- Closes the top of a 12 kW laser cutting head. It carries the socket of the delivery fibre, and a window that keeps dust off the optics when the fibre is unplugged.
- Datum: the beam's axis and the top face of the block below, which is 100 mm square with a bore of 64 and four M6 threads, 13 deep, in an 80 mm square.
- Fibre socket: its seat must lie 20 above the datum, as this height puts the fibre's end at the lens's focal point. Its flange is 64 in diameter, with four 4.5 holes on a 54 circle.
- Window: fused silica, 37 in diameter, 7 thick. Keep 30 clear for the beam. No metal may press on its top.
- The head's O-rings have a 3 mm cord.
- Socket and plug weigh 1 kg and are accelerated at 1 g.
- Metal dust and smoke outside; the inside must stay clean for years.
- Yearly need: 100.

Dust that gets in here burns onto a lens, so both joints of the cap have an O-ring. The cap is sawn from 100 mm square 6061-T6 bar and milled on both faces to 20, the height that puts the fibre at the focal point.

- **Window pocket:** 37.1 in diameter and 9.35 deep, over a 30 bore, so the glass rests on a ledge of about 3.5. Above the 7 mm glass 2.35 is left for a 3 mm cord. The socket squeezes it by 0.65, or 22%, and so holds the glass through rubber only.
- **Lower seal:** a groove in the underside, from 66.2 to 74 in diameter and also 2.35 deep, runs just outside the block's 64 bore.
- **Socket:** four M4 threads, 10 deep, on the 54 circle.
- **Fixing:** four M6 screws in an 80 mm square, outside the seal. Their heads lie in counterbores 10 deep, below the socket's seat.

The model, in CadQuery:

```python
"""Head cap. z runs up from the nozzle's tip, so the datum, the top face of the block below, lies at z = 450."""

import cadquery as cq

CLEAR = {3: 3.4, 4: 4.5, 5: 5.5, 6: 6.6, 8: 9, 10: 11, 12: 13.5, 14: 15.5, 16: 17.5, 24: 26}  # ISO 273 medium

HEAD_HALF = 50
HEAD_SIZE, HEAD_R = (2 * HEAD_HALF, 2 * HEAD_HALF), 6
COLLIMATOR_Z = (270, 450)
HEAD_TOP = 470
STACK_SCREWS = (80, 80)
SOCKET_SCREWS = 54
GLASS = (37, 7)
BEAM_BORE = 30
CORD = 3
SQUEEZED = 2.35
GROOVE_W = 3.9
BLOCK_SEAL_D = 68
TOP_GLASS_Z = HEAD_TOP - SQUEEZED - GLASS[1]  # the fibre's socket seats on the cap, and presses the upper glass through an O-ring only


def seal_groove(piece, inside):
    """In a piece's underside."""
    outside = inside + 2 * CORD
    return (
        piece.faces("<Z").workplane()
        .circle(outside / 2)
        .circle(outside / 2 - GROOVE_W)
        .cutBlind(-SQUEEZED)
    )


span = (COLLIMATOR_Z[1], HEAD_TOP)
cap = (
    cq.Workplane("XY", origin=(0, 0, span[0]))
    .rect(*HEAD_SIZE)
    .extrude(span[1] - span[0])
    .edges("|Z")
    .fillet(HEAD_R)
    .faces(">Z").workplane()
    .hole(BEAM_BORE)
)
cap = seal_groove(cap, BLOCK_SEAL_D)
cap = (
    cap.faces(">Z").workplane()
    .circle((GLASS[0] + 0.1) / 2)
    .cutBlind(TOP_GLASS_Z - HEAD_TOP)
    .faces(">Z").workplane()
    .rarray(*STACK_SCREWS, 2, 2)
    .cboreHole(CLEAR[6], 11, 10)
    .faces(">Z").workplane()
    .polarArray(SOCKET_SCREWS / 2, 45, 360, 4)
    .circle(4 / 2)
    .cutBlind(-10)
)

result = cap
```
